This flexible disc surrounds the foot of a suction pool cleaner. It spreads the suction over floor and walls and sets the cleaning width.

Datum: foot centre on the floor; y forward.

- It sits on a foot with a 99.6 mm neck, above a sole 122 mm wide whose top is at z = 10. A front key, 6 mm wide, reaches 54 mm radius. Swing: 15° each way.
- An upper disc, 1.8 mm thick, lies on it under lugs at z = 14.6. It covers the rear 122° each way to 144 mm radius, runs on round the front as a ring of 64 mm radius, and must not turn against this one.
- Path at least 300 mm; gap to pass, 450 mm.
- It must bend where floor meets wall, ride up walls, and cross 5 mm ledges.
- Suction at the foot is about 1.2 kPa; the whole grip should stay near 30 N.
- Owners fit it by hand from below: the foot is soft too, and the disc is hooked on at the rear and worked round over the sole. 30,000 a year.

Sealed at the rim, 1.2 kPa under a sheet of 160 mm radius would grip with 97 N, three times the aim. So the disc has to leak in a measured way.

It is moulded in polyurethane of 90 Shore A, 2.3 mm thick, dished from the neck down to the rim. A skid under each fin holds the rim 1 mm off the floor. Ahead of the upper disc, five 12 mm holes and rings of 6 mm holes let in more water.

The edge has 48 tongues. Between them the sheet still spans 320 mm, and over the fins the disc is 405 mm. The 38 fins reach 28 mm above the floor, with a sloped leading edge, to ride up walls. Ten radial slits let the rear bend.

A ramp under the hub starts at z = 7.1, just outside the sole, and helps over ledges. Two tapered studs hold the upper disc, and a notch in the bore meets the key at 15° each way.

The model, in CadQuery:

```python
"""Main disc."""

import math
import cadquery as cq

DRAFT = 1
NECK_R = 49.8
SOLE_R = 61
SOLE_H = 10
RIM_Z = 25
KEY_W, KEY_R = 6, 54
DISC_R = 202.5
DISC_T = 2.3
CAP_T = 1.8
DISC_BORE_R, HUB_R, SKIRT_R = NECK_R + 0.4, 76, 140
HUB_Z = SOLE_H + 0.1
RAMP_R, RAMP_H = SOLE_R + 1, 3
TONGUES, VALLEY_R, TONGUE_R, STUB_R, TONGUE_W = 48, 160, 179, 172, 10
FIN_ROOT_R, FIN_H, FIN_T, FIN_TIP = 147, 28, 3.6, 4
CLOSE_FINS = 105  # degrees each way from the rear; further forward every second tongue has a fin
HOLE_D, HOLE_RINGS, HOLE_STEP = 6, (104, 121, 138), 15
INTAKE_D, INTAKE_R, INTAKE_ANGLES = 12, 87, (-157.5, -135, 135, 157.5, 180)
SKID_H, SKID_W, SKID_FROM, SKID_RAMP = 1, 2, 143, 4
SLIT_W, SLIT_R, SLIT_STEP, CAP_SLITS = 1.2, 84, 22.5, 9
STUD_D, STUD_HEAD_D, STUD_R, STUD_ANGLE = 5, 6, 57, 140
DISC_SWING = 15


def tan(degrees):
    return math.tan(math.radians(degrees))


def polar(radius, degrees):
    """A point on a disc, by its angle from the rear."""
    return radius * math.sin(math.radians(degrees)), -radius * math.cos(math.radians(degrees))


def both_sides(half):
    """A whole outline from its right half."""
    return half + [(-x, y) for x, y in reversed(half) if x]


def dish(low, high, reach, bore=DISC_BORE_R):
    """The layer of the dished discs from low to high above the main disc's underside."""
    middle_r, middle_z = (HUB_R + SKIRT_R) / 2, (HUB_Z + SKID_H) / 2
    return (
        cq.Workplane("XZ")
        .moveTo(bore, HUB_Z + low)
        .lineTo(HUB_R, HUB_Z + low)
        .tangentArcPoint((middle_r, middle_z + low), relative=False)
        .tangentArcPoint((SKIRT_R, SKID_H + low), relative=False)
        .lineTo(reach, SKID_H + low)
        .lineTo(reach, SKID_H + high)
        .lineTo(SKIRT_R, SKID_H + high)
        .tangentArcPoint((middle_r, middle_z + high), relative=False)
        .tangentArcPoint((HUB_R, HUB_Z + high), relative=False)
        .lineTo(bore, HUB_Z + high)
        .close()
        .revolve(360, (0, 0, 0), (0, 1, 0))
    )


def key_notch():
    """The notch in the discs' bore, whose ends meet the footpad's key at each end of the swing."""
    end_r = KEY_R + 1
    x, y = polar(end_r, 180 - DISC_SWING - math.degrees(math.asin(KEY_W / 2 / end_r)))
    foot_x, foot_y = polar(KEY_W / 2, 90 - DISC_SWING)
    return (
        cq.Workplane("XY", origin=(0, 0, -1))
        .moveTo(x, y)
        .threePointArc((0, end_r), (-x, y))
        .lineTo(-foot_x, foot_y)
        .lineTo(foot_x, foot_y)
        .close()
        .extrude(RIM_Z)
        .edges("|Z")
        .edges(">Y")
        .fillet(1.5)
    )


def fin():
    """One fin along +X. Its leading edge rises from the tip of the tongue, to ride up walls."""
    low, middle, high = [
        (
            DISC_R - FIN_TIP + FIN_TIP * math.cos(math.radians(a)),
            FIN_H - FIN_TIP + FIN_TIP * math.sin(math.radians(a)),
        )
        for a in (-35, 42.5, 120)
    ]
    wedge = both_sides([(FIN_T / 2, 0), (FIN_T / 2 - 2 * FIN_H * tan(DRAFT), 2 * FIN_H)])
    return (
        cq.Workplane("XZ")
        .moveTo(*low)
        .threePointArc(middle, high)
        .lineTo(FIN_ROOT_R, SKID_H + DISC_T)
        .lineTo(FIN_ROOT_R, SKID_H + 1)
        .lineTo(TONGUE_R - 0.5, SKID_H + 1)
        .close()
        .extrude(FIN_T, both=True)
        .intersect(cq.Workplane("YZ").polyline(wedge).close().extrude(DISC_R + 1))
    )


def skid():
    """One skid along +X, ramped at both ends. The skids keep the rim off the floor, so that water and sand pass under it."""
    end, top = TONGUE_R - 2, SKID_H + DISC_T / 2
    section = both_sides([(SKID_W / 2 - 0.3, 0), (SKID_W / 2 + 0.3, top)])
    return (
        cq.Workplane("XZ")
        .polyline([(SKID_FROM, top), (SKID_FROM + 2 * SKID_RAMP, 0), (end - SKID_RAMP, 0), (end, top)])
        .close()
        .extrude(SKID_W, both=True)
        .intersect(cq.Workplane("YZ").polyline(section).close().extrude(DISC_R))
    )


def studs():
    """Two dovetailed studs button the upper disc to the main one, flush, and keep their slits staggered."""
    return (
        cq.Workplane("XY", origin=(0, 0, HUB_Z + DISC_T))
        .pushPoints([polar(STUD_R, side * STUD_ANGLE) for side in (1, -1)])
        .eachpoint(cq.Solid.makeCone(STUD_D / 2, STUD_HEAD_D / 2, CAP_T), useLocalCoordinates=True)
    )


pitch = 360 / TONGUES
angles = [k * pitch for k in range(1 - TONGUES // 2, TONGUES // 2 + 1)]
finned = [a for a in angles if abs(a) <= CLOSE_FINS or a % (2 * pitch) == 0]
edge = []
for angle in angles:
    reach = TONGUE_R if angle in finned else STUB_R
    half = math.degrees(TONGUE_W / 2 / reach)
    edge += [polar(reach, angle - half), polar(reach, angle + half), polar(VALLEY_R - 3, angle + pitch / 2)]
hole_angles = [k * HOLE_STEP for k in range(-180 // HOLE_STEP, 180 // HOLE_STEP)]

disc = (
    cq.Workplane("XY", origin=(0, 0, -1))
    .polyline(edge)
    .close()
    .extrude(RIM_Z)
    .edges("|Z")
    .fillet(1.5)
    .polarArray(SLIT_R + DISC_R / 2, -90 - CAP_SLITS / 2 * SLIT_STEP, SLIT_STEP, CAP_SLITS + 1, fill=False)
    .slot2D(DISC_R, SLIT_W)
    .extrude(RIM_Z, combine="cut")
    .cut(key_notch())
    .pushPoints([polar(r, a) for r in HOLE_RINGS for a in hole_angles if abs(a) > CLOSE_FINS or a % (3 * HOLE_STEP)])
    .circle(HOLE_D / 2)
    .extrude(RIM_Z, combine="cut")
    # The large holes lie ahead of the upper disc and close to the hub, where the sole keeps the sheet off the floor.
    .pushPoints([polar(INTAKE_R, a) for a in INTAKE_ANGLES])
    .circle(INTAKE_D / 2)
    .extrude(RIM_Z, combine="cut")
    .intersect(dish(0, DISC_T, DISC_R))
)

# The ramp continues the slope of the sole, so that the head slides over drains.
ramp = (
    cq.Workplane("XZ")
    .polyline([
        (RAMP_R, HUB_Z + 1),
        (RAMP_R + 0.3, HUB_Z - RAMP_H),
        (RAMP_R + 1.5, HUB_Z - RAMP_H),
        (HUB_R - 1, HUB_Z),
        (HUB_R - 1, HUB_Z + 1),
    ])
    .close()
    .revolve(360, (0, 0, 0), (0, 1, 0))
)

fins = (
    cq.Workplane("XY")
    .pushPoints([cq.Location((0, 0, 0), (0, 0, 1), a - 90) for a in finned])
    .eachpoint(fin().union(skid()).val(), useLocalCoordinates=True)
)

result = disc.union(ramp).union(fins).union(studs())
```
